This is the lower half of a mini drone's cage, and it carries everything else, also when it stands. Heights are from the floor, angles from the first sensor, millimetres.

Four motors, 6 × 15, stand at radius 33.5, at 45° and every 90°, front faces at z 25.3. Their propellers sweep radius 22 from z 27.5. Seen from above, those at 45° and 225° turn anticlockwise, and their spokes are marked. Four sensor sleeves, 4.2 round, point outward at 0° and every 90°, axis z 24.2, mouths at radius 60.5; their flat tails, 1.7 thick, end forward at radius 53.5. Motors and sensors each send two 0.5 wires to the board.

The board, 29.6 across, has its underside at z 16.7 and screws at radius 12.9, −8° and 172°. Pod covers of radius 16.5 meet the frame at z 18.7 and 15.8; their screws pass at radius 18.4, −14° and 166°. The upper cover has lids over the motor arms, 4.4 wide and 5.6 at radius 27, and fits round the four cups with 0.25 play.

The upper cage joins at z 29.5, radius 60. Beside each sensor, at (57, 4.4), it takes a 1.4 screw from below, and at (57, −4.4) it has a 1.4 hole. At 45° and every 90° it has 1.6 × 1 sockets at radius 58.8.

Walls push the rim with 20 N. Keep out a 12 mm rod. 200,000 a year.

The rim has to give at a wall without touching a blade, so I mould the frame in polypropylene, which is light and bends without cracking.

Each motor drops into a cup with a 5.9 mm land and three crush ribs, and stands on a ledge at z 10.3. Under the cup a peg reaches the floor as a foot. Motor spokes are solid, 3.3 by 2.9 mm, with a fin below and a rib inside the knee that ends at z 26, under the blades.

Sensor spokes are channels for the wires. Three small tabs keep the wires down; windows in the floor below let the mould form them without slides. Each sleeve's lug has a barb at its inner end; behind it stands a stop that the flat tail lies on. The four sensor bores do need slides.

Three grille rings leave gaps of 11.2 mm at most, so the rod stays out. Pegs and tongues locate the upper cage. Ledges and two posts carry the board.

The part in CadQuery (millimetres):

```python
"""Lower frame."""

import math
import cadquery as cq

ROTOR_R = 33.5  # rotor axes from the middle
ROTOR_ANGLES = (45, 135, 225, 315)
SENSOR_ANGLES = (0, 90, 180, 270)
SENSOR_Z = 24.2
POD_TURN = ROTOR_ANGLES[0]  # the pod's own frame, for board and covers, is turned to the first motor arm
CAGE_R = 60
COLUMN_X, COLUMN_W, COLUMN_D = 58.8, 3, 2.4  # a round column inside each motor spoke's lug, 2 clear of the blade
TONGUE_W, TONGUE_T, TONGUE_H = 1.4, 0.8, 1.8  # ties the lug to the upper cage at the seam
SEAM_Z = 29.5  # the two cage halves meet here
RIM_BOSS_X = 57
RIM_BOSS_Y = 4.4
PILOT_D, CLEAR_D, BOSS_D = 1.1, 1.6, 3
DECK_Z, KEEL_Z = 18.7, 15.8  # top and bottom of the flat grille
GRILLE_RINGS = ((27.7, 0.75, 0.8), (39.7, 0.9, 2.9), (51, 0.75, 0.8))  # radius, width, depth
RIM_IN, RIM_LOW, RIM_EDGE, RIM_FOOT = 58, 26.5, 27.8, 1.3
POD_R, POD_IN = 16.5, 15.35
ARM_W, ARM_INSIDE, ARM_FLOOR, ARM_SEAM = 4.4, 1.6, 1.6, 0.3
ARM_SOLID, ARM_HOLLOW = 21, 27  # solid at the root, where a landing bends it most; the trough has its depth from here
SWELL_R = 27
SWELL_D = 5.6
SPOKE_W, SPOKE_GROOVE, SPOKE_FLUTE = 3.6, 1.5, 0.5  # a shallow flute runs up the curved underside to the foot of its lug
FIN_W, FIN_H, FIN_FULL, FIN_END = 1.8, 1.6, 49, 55.5  # under the spoke, so that cup and lug give way together at a wall
KNEE_FROM, KNEE_TOP = 48.5, 26  # a rib inside the lug's knee, which ends under the blades
SPOKE_SWEEP = 13  # radius of its underside
MARK_D = 1.2
MARK_H = 0.25
MARK_R = 45
SWEEP_FROM = 49  # the spokes start to rise here
LUG_IN, LUG_OUT, LUG_LOW, LUG_KNEE = 57.7, 59.3, 21.8, 23.1
STUB_R, STUB_H = 39.3, 2  # the small boss outside each cup
CHANNEL_W, CHANNEL_IN, CHANNEL_H, CHANNEL_DEEP, CHANNEL_END = 3.2, 1.6, 2, 1.2, 22.2
KEEPERS = ((23.3, 1), (33.7, -1), (44, 1))  # radius and side of the tabs that keep the sensor wires down
KEEPER_L, KEEPER_REACH, KEEPER_T = 1.6, 1, 0.75
EYE_W, EYE_IN, EYE_TOP = 5.8, 56.8, 27.3  # the lug that holds a sensor sleeve
HEEL_X = 59.1  # from the deep ring outward the channel spoke is as deep as that ring, and runs out under the front of the lug
INSTEP_L, INSTEP_H = 2.2, 0.8  # fills the corner between the two, under the sleeve
PEG_D = 1.2
PEG_H = 1.8
PEG_TAB_T = 1.2
CUP_R, CUP_TOP, CUP_LOW = 3.9, 25, 4.6  # wall of 0.7
CUP_BORE, CUP_LAND = 5.9, 2  # a short land grips the foot of the 6 mm can
CUP_RELIEF, CUP_MOUTH, CUP_LEAD_IN = 6.02, 6.28, 0.3  # drafted above it
GRIP_W, GRIP_RAMP, GRIP_DRAFT = 0.4, 0.4, 0.13  # three crush ribs run from the ledge to the mouth, with no undercut
CUP_ROOM, CUP_FLOOR = 5, 5.6  # for the leads, under the can
CUP_WINDOW_W, CUP_WINDOW_IN, CUP_WINDOW_TOP = 2, 1.5, 9.3
FOOT_D, FOOT_ROOT_D = 1.8, 2.2
LEAD_HOLE_R, LEAD_HOLE_L = 28.8, 1.4  # motor leads enter the arm here
EAR_R, EAR_ANGLES, EAR_D = 18.4, (-59, 121), 3.4  # pod screws, in the pod's own frame
LEDGE_IN, LEDGE_LOW, LEDGE_ARC = 14.4, 15.1, 12  # board seat and spigot for the lower pod cover
LEDGE_ANGLES = (18, 90, 162, 198, 270)  # between the wire pads, out of the iron's way
BOARD_POST_H, POST_WEB = 4.4, 7
DRAFT = math.tan(math.radians(1))
MOTOR_L = 15
MOTOR_Z = 25.3  # its front face
MOTOR_SEAT = MOTOR_Z - MOTOR_L
EMITTER_X = 54.5
SLEEVE_D = 4.2
TAIL_T = 1.7
TAIL_NECK = 1
EYE_BORE, EYE_LIP = SLEEVE_D - 0.15, SLEEVE_D - 0.25  # a barb at the inner end bites into the soft sleeve
STOP_X, STOP_TOP, STOP_T, STOP_ROOT = EMITTER_X - TAIL_NECK, SENSOR_Z - TAIL_T / 2, 1, 2.4  # the flat tail lies on it, and the neck stops against it
BOARD_Z = 16.7
BOARD_SCREWS = ((7.8, -10.3), (-7.8, 10.3))


def section(points, plane="XZ", origin=(0, 0, 0)):
    """A closed outline. A point with a third number is reached along an arc of that radius, clockwise if positive."""
    outline = cq.Workplane(plane, origin=origin).moveTo(*points[0])
    for point in points[1:]:
        if len(point) > 2:
            outline = outline.radiusArc(point[:2], point[2])
        else:
            outline = outline.lineTo(*point)
    return outline.close()


def slab(points, half):
    """A side view, made solid by half its width to either side of the XZ plane."""
    return section(points, "XZ", (0, half, 0)).extrude(2 * half)


def turned(part, angle):
    """The part turned about the middle axis."""
    return part.rotate((0, 0, 0), (0, 0, 1), angle)


def core_pin(d, depth):
    """A drafted hole that has its size halfway down. Its mouth is at z = 0."""
    pin = cq.Solid.makeCone((d + DRAFT * depth) / 2, (d - DRAFT * depth) / 2, depth, cq.Vector(0, 0, 0), cq.Vector(0, 0, -1))
    return cq.Workplane(obj=pin)


def column(low, high):
    """The round column inside a motor spoke's lug, from one level up to another. It has its size at the top."""
    spread = 2 * DRAFT * (high - low)
    post = (
        cq.Workplane("XY", origin=(COLUMN_X, 0, low))
        .slot2D(COLUMN_W + spread, COLUMN_D + spread, 90)
        .extrude(high - low, taper=1)
    )
    return post.cut(cq.Workplane("YZ", origin=(LUG_OUT - 0.1, 0, low)).rect(10, 40).extrude(10))


def tongue():
    """The tongue on a motor lug."""
    return (
        cq.Workplane("XY", origin=(COLUMN_X, 0, SEAM_Z))
        .slot2D(TONGUE_W, TONGUE_T, 90)
        .extrude(TONGUE_H, taper=1)
        .faces(">Z").edges().chamfer(0.2)
    )


def tapered(width):
    """The end view of a spoke that narrows downward from the seam, for draft."""
    low = width / 2 - 0.7 * DRAFT * (SEAM_Z - KEEL_Z)
    return section([(-width / 2, SEAM_Z), (width / 2, SEAM_Z), (low, KEEL_Z), (-low, KEEL_Z)], "YZ")


def spoke_line(knee):
    """The top of a spoke from where it starts to rise to its lug."""
    return [(SWEEP_FROM, DECK_Z), (LUG_IN, knee, -16)]


def motor_spoke():
    """From a cup out and up to the rim: a bar with a fin under it that ends in a fluted lug, with its column and tongue."""
    start = ROTOR_R + CUP_R - 0.6
    spoke = slab([(start, DECK_Z), *spoke_line(LUG_KNEE), (LUG_IN + 0.2, SEAM_Z), (LUG_OUT + 0.1, SEAM_Z), (LUG_OUT, LUG_LOW),
                  (SWEEP_FROM - 0.5, KEEL_Z, SPOKE_SWEEP), (start, KEEL_Z)], SPOKE_W)
    spoke = spoke.intersect(tapered(SPOKE_W).extrude(CAGE_R))
    spoke = spoke.union(column(LUG_LOW, SEAM_Z))
    spoke = spoke.cut(slab([(FIN_END + 0.5, KEEL_Z - 1), (FIN_END + 0.5, DECK_Z + SPOKE_FLUTE),
                            (LUG_OUT + 0.1, LUG_LOW + SPOKE_FLUTE + 0.3, -SPOKE_SWEEP), (CAGE_R, KEEL_Z - 1)], SPOKE_GROOVE / 2))

    low = KEEL_Z - FIN_H
    fin = slab([(start, DECK_Z), (FIN_END, DECK_Z), (FIN_FULL, low, SPOKE_SWEEP), (start, low)], FIN_W)
    knee = slab([(KNEE_FROM, DECK_Z), (LUG_IN + 0.2, KNEE_TOP, -SPOKE_SWEEP - 3), (LUG_IN + 0.2, LUG_KNEE - 0.5), (FIN_END - 1, DECK_Z)], FIN_W)
    side = [(FIN_W / 2 - 0.1, low), (FIN_W / 2, DECK_Z), (FIN_W / 2 - 0.15, KNEE_TOP)]
    ends = section(side + [(-y, z) for y, z in reversed(side)], "YZ").extrude(CAGE_R)
    spoke = spoke.union(fin.union(knee).intersect(ends))

    stub = cq.Solid.makeCone(BOSS_D / 2, BOSS_D / 2 - DRAFT * STUB_H, STUB_H, cq.Vector(STUB_R, 0, DECK_Z))
    web = cq.Workplane("XY", origin=(start, 0, DECK_Z)).box(STUB_R - start, BOSS_D - 1, STUB_H, centered=(False, True, False))
    return spoke.union(web.union(stub)).union(tongue())


def motor_arm():
    """The arm from the pod to a cup, and the cup's outside with its peg foot."""
    lean = 0.7 * DRAFT
    arm = (
        cq.Workplane("XY", origin=(POD_R - 0.8, 0, KEEL_Z))
        .box(ROTOR_R - POD_R - 1, ARM_W, DECK_Z - KEEL_Z, centered=(False, True, False))
        .edges("|X and >Z").chamfer(ARM_SEAM)
    )
    swell = (
        cq.Workplane("XY", origin=((SWELL_R + ROTOR_R) / 2, 0, KEEL_Z))
        .slot2D(ROTOR_R - SWELL_R + SWELL_D, SWELL_D)
        .extrude(DECK_Z - KEEL_Z)
    )
    cup = section([(0, 0), (FOOT_D / 2 - 0.4, 0), (FOOT_D / 2, 0.4, -0.4), (FOOT_ROOT_D / 2, CUP_LOW), (CUP_R - 1.2, CUP_LOW),
                   (CUP_R - lean * (DECK_Z - CUP_LOW - 1.1), CUP_LOW + 1.1, -1.1), (CUP_R, DECK_Z),
                   (CUP_R - lean * (CUP_TOP - DECK_Z), CUP_TOP), (0, CUP_TOP)], "XZ", (ROTOR_R, 0, 0)).revolve(360, (0, 0), (0, 1))
    return arm.union(swell).union(cup)


def crush_rib():
    grip, root, mouth = CUP_BORE / 2 + 0.02, CUP_MOUTH / 2 + 0.1, CUP_TOP - CUP_LEAD_IN
    wide = GRIP_W / 2 + DRAFT * (mouth - MOTOR_SEAT)
    rib = slab([(root, mouth), (grip, mouth - GRIP_RAMP), (grip - GRIP_DRAFT, MOTOR_SEAT), (root, MOTOR_SEAT)], 1)
    return rib.intersect(section([(-GRIP_W / 2, mouth), (GRIP_W / 2, mouth), (wide, MOTOR_SEAT), (-wide, MOTOR_SEAT)], "YZ").extrude(CUP_R))


def motor_room():
    """What is hollow from above in a motor arm: the can's seat with its lead-in, ribs and ledge, and the way of the leads."""
    land, mouth, grip = MOTOR_SEAT + CUP_LAND, CUP_TOP - CUP_LEAD_IN, CUP_BORE / 2
    bore = [(0, CUP_FLOOR), (CUP_ROOM / 2 - 0.15, CUP_FLOOR), (CUP_ROOM / 2, MOTOR_SEAT), (grip, MOTOR_SEAT), (grip + DRAFT * CUP_LAND, land),
            (CUP_RELIEF / 2, land + GRIP_RAMP), (CUP_MOUTH / 2, mouth), ((CUP_MOUTH + CUP_LEAD_IN) / 2, CUP_TOP), (0, CUP_TOP)]
    room = section(bore, cq.Plane((ROTOR_R, 0, 0), (-1, 0, 0), (0, 1, 0))).revolve(360, (0, 0), (0, 1))
    for angle in (60, 180, 300):
        room = room.cut(turned(crush_rib(), angle).translate((ROTOR_R, 0, 0)))
    hole, end, floor = LEAD_HOLE_R - LEAD_HOLE_L / 2, LEAD_HOLE_R + LEAD_HOLE_L / 2, KEEL_Z + ARM_FLOOR
    trough = slab([(ARM_SOLID, DECK_Z), (end, DECK_Z), (end - 0.05, KEEL_Z), (hole + 0.05, KEEL_Z), (hole, floor), (ARM_HOLLOW, floor)], ARM_INSIDE / 2)
    pilot = cq.Solid.makeCone(PILOT_D / 2, PILOT_D / 2 + 0.1, DECK_Z + STUB_H - KEEL_Z - 1.5, cq.Vector(STUB_R, 0, KEEL_Z + 1.5))
    return room.union(trough).union(pilot)


def cup_windows():
    return (
        cq.Workplane("XY", origin=(ROTOR_R, 0, CUP_LOW - 0.5))
        .polarArray(CUP_WINDOW_IN + 1.5, 180, 360, 3)
        .rect(3, CUP_WINDOW_W)
        .extrude(CUP_WINDOW_TOP - CUP_LOW + 0.5, taper=1)
    )


def sensor_spoke():
    """From the pod to the rim: the wire channel's outside with its keepers, the sleeve's eye and stop, and the tabs for screw and peg."""
    half, low, ring = EYE_W / 2, SENSOR_Z - EYE_W / 2, GRILLE_RINGS[1][0]
    spoke = section([(-half - 0.06, EYE_TOP), (half + 0.06, EYE_TOP), (half, low + 1.6), (half - 1.6, low, 1.6), (1.6 - half, low), (-half, low + 1.6, 1.6)],
                    "YZ", (EYE_IN - 0.2, 0, 0)).extrude(LUG_OUT - EYE_IN + 0.4)
    spoke = spoke.intersect(slab([(EYE_IN, KEEL_Z), (LUG_OUT - 0.1, KEEL_Z), (LUG_OUT + 0.1, SEAM_Z), (EYE_IN + 0.1, SEAM_Z), (EYE_IN, low)], EYE_W))

    bar = slab([(POD_R - 0.8, DECK_Z), *spoke_line(CHANNEL_END), (HEEL_X, CHANNEL_END), (HEEL_X, low), (SWEEP_FROM - 0.5, KEEL_Z, SPOKE_SWEEP), (ring, KEEL_Z),
                (ring, DECK_Z - CHANNEL_H), (POD_R - 0.8, DECK_Z - CHANNEL_H)], CHANNEL_W)
    instep = slab([(EYE_IN - INSTEP_L, low - 1.2), (EYE_IN + 0.1, low + INSTEP_H), (EYE_IN + 0.1, low - 1.2)], CHANNEL_W)
    flank = [(CHANNEL_W / 2 + DRAFT * (z - DECK_Z), z) for z in (KEEL_Z, CHANNEL_END)]
    ends = section(flank + [(-y, z) for y, z in reversed(flank)], "YZ").extrude(CAGE_R)
    spoke = spoke.union(bar.union(instep).intersect(ends))

    keepers = (
        cq.Workplane("XY", origin=(0, 0, DECK_Z))
        .pushPoints([(r, side * (CHANNEL_W / 2 + CHANNEL_IN / 2 - KEEPER_REACH) / 2) for r, side in KEEPERS])
        .rect(KEEPER_L, (CHANNEL_W - CHANNEL_IN) / 2 + KEEPER_REACH)
        .extrude(KEEPER_T)
    )
    spoke = spoke.union(keepers)

    stop = slab([(STOP_X - STOP_ROOT, DECK_Z), (STOP_X - STOP_T, STOP_TOP), (STOP_X, STOP_TOP), (STOP_X + 0.1, DECK_Z)], CHANNEL_W)
    ends = section([(-CHANNEL_W / 2 + 0.1, DECK_Z), (CHANNEL_W / 2 - 0.1, DECK_Z), (CHANNEL_W / 2 - 0.3, STOP_TOP), (0.3 - CHANNEL_W / 2, STOP_TOP)],
                   "YZ").extrude(CAGE_R)
    spoke = spoke.union(stop.intersect(ends))

    for side, bottom in ((1, RIM_LOW), (-1, SEAM_Z - PEG_TAB_T)):
        place = (RIM_BOSS_X, side * RIM_BOSS_Y, bottom)
        boss = cq.Workplane("XY", origin=place).circle(BOSS_D / 2 + 0.1).extrude(SEAM_Z - bottom)
        tab = cq.Workplane("XY", origin=place).box(RIM_IN - RIM_BOSS_X + 0.4, BOSS_D + 0.2, SEAM_Z - bottom, centered=(False, True, False))
        spoke = spoke.union(boss.union(tab))
    peg = (
        cq.Workplane("XY", origin=(RIM_BOSS_X, -RIM_BOSS_Y, SEAM_Z))
        .circle(PEG_D / 2)
        .extrude(PEG_H)
        .faces(">Z").edges().chamfer(0.2)
    )
    return spoke.union(peg)


def wire_channel():
    end = STOP_X - STOP_ROOT
    return slab([(POD_IN - 0.2, DECK_Z - CHANNEL_DEEP), (end - 0.4, DECK_Z - CHANNEL_DEEP), (end, DECK_Z), (end, CHANNEL_END), (SWEEP_FROM - 2, CHANNEL_END),
                 (SWEEP_FROM - 2, DECK_Z), (POD_IN - 0.2, DECK_Z)], CHANNEL_IN / 2)


def keeper_windows():
    """Each keeper's underside is formed through the channel's floor."""
    return (
        cq.Workplane("XY", origin=(0, 0, DECK_Z))
        .pushPoints([(r, side * (CHANNEL_IN - KEEPER_REACH) / 2) for r, side in KEEPERS])
        .rect(KEEPER_L, KEEPER_REACH)
        .extrude(-(CHANNEL_H + 1))
    )


def sleeve_bore():
    wall = [(EYE_IN - 1, 0), (EYE_IN - 1, EYE_LIP / 2), (EYE_IN, EYE_LIP / 2), (EYE_IN + 0.5, EYE_BORE / 2), (LUG_OUT - 0.3, EYE_BORE / 2),
            (LUG_OUT + 0.1, EYE_BORE / 2 + 0.15), (CAGE_R + 1, EYE_BORE / 2 + 0.15), (CAGE_R + 1, 0)]
    return section([(x, SENSOR_Z + r) for x, r in wall]).revolve(360, (0, SENSOR_Z), (1, SENSOR_Z))


def ears():
    """The two lugs outside the pod wall that the pod screws pass."""
    length, height = EAR_R - POD_R + 0.6, DECK_Z - KEEL_Z
    lugs = cq.Workplane("XY", origin=(0, 0, KEEL_Z)).polarArray(EAR_R, EAR_ANGLES[0], 360, 2).circle(EAR_D / 2).extrude(height)
    roots = cq.Workplane("XY", origin=(0, 0, KEEL_Z)).polarArray(EAR_R - length / 2, EAR_ANGLES[0], 360, 2).rect(length, EAR_D).extrude(height)
    holes = cq.Workplane("XY", origin=(0, 0, KEEL_Z)).polarArray(EAR_R, EAR_ANGLES[0], 360, 2).circle(CLEAR_D / 2).extrude(height)
    return lugs.union(roots).cut(holes)


def board_seat():
    """Ledges, screw posts and ears of the frame's middle ring, in the pod's own frame."""
    seat = ears()
    ledge = section([(LEDGE_IN, BOARD_Z), (LEDGE_IN, LEDGE_LOW), (POD_IN - 0.2, LEDGE_LOW), (POD_IN, KEEL_Z), (POD_IN + 0.3, KEEL_Z),
                     (POD_IN + 0.3, BOARD_Z)]).revolve(LEDGE_ARC, (0, 0), (0, 1))
    for angle in LEDGE_ANGLES:
        seat = seat.union(turned(ledge, angle - LEDGE_ARC / 2))
    for x, y in BOARD_SCREWS:
        r, half = math.hypot(x, y), BOSS_D / 2 - 0.1
        web = section([(r, -half), (POD_IN, -POST_WEB / 2), (POD_IN, POST_WEB / 2), (r, half)], "XY", (0, 0, KEEL_Z)).extrude(BOARD_Z - KEEL_Z)
        post = cq.Solid.makeCone(BOSS_D / 2 - DRAFT * BOARD_POST_H, BOSS_D / 2, BOARD_POST_H, cq.Vector(x, y, BOARD_Z - BOARD_POST_H))
        seat = seat.union(turned(web, math.degrees(math.atan2(y, x)))).union(post)
        seat = seat.cut(core_pin(PILOT_D, BOARD_POST_H).translate((x, y, BOARD_Z)))
    return seat


frame = section([(RIM_IN, SEAM_Z), (CAGE_R, SEAM_Z), (CAGE_R, RIM_EDGE), (RIM_IN + RIM_FOOT, RIM_LOW), (RIM_IN, RIM_LOW)]).revolve(360, (0, 0), (0, 1))
for r, width, depth in (*GRILLE_RINGS, ((POD_R + POD_IN) / 2, POD_R - POD_IN, DECK_Z - KEEL_Z)):
    frame = frame.union(cq.Workplane("XY", origin=(0, 0, DECK_Z)).circle(r + width / 2).circle(r - width / 2).extrude(-depth))
frame = frame.union(turned(board_seat(), POD_TURN))

arm, spoke, room, windows = motor_arm(), motor_spoke(), motor_room(), cup_windows()
for angle in ROTOR_ANGLES:
    frame = frame.union(turned(arm, angle)).union(turned(spoke, angle))
    frame = frame.cut(turned(room, angle)).cut(turned(windows, angle))

mark = cq.Workplane(obj=cq.Solid.makeCone(MARK_D / 2 + 0.1, MARK_D / 2, MARK_H, cq.Vector(MARK_R, 0, DECK_Z)))
for angle in ROTOR_ANGLES[::2]:
    frame = frame.union(turned(mark, angle))

spoke, channel, windows, bore = sensor_spoke(), wire_channel(), keeper_windows(), sleeve_bore()
screw_hole = cq.Workplane("XY", origin=(RIM_BOSS_X, RIM_BOSS_Y, SEAM_Z)).circle(CLEAR_D / 2).extrude(RIM_LOW - SEAM_Z)
for angle in SENSOR_ANGLES:
    frame = frame.union(turned(spoke, angle))
    for hollow in (channel, windows, bore, screw_hole):
        frame = frame.cut(turned(hollow, angle))

result = frame
```
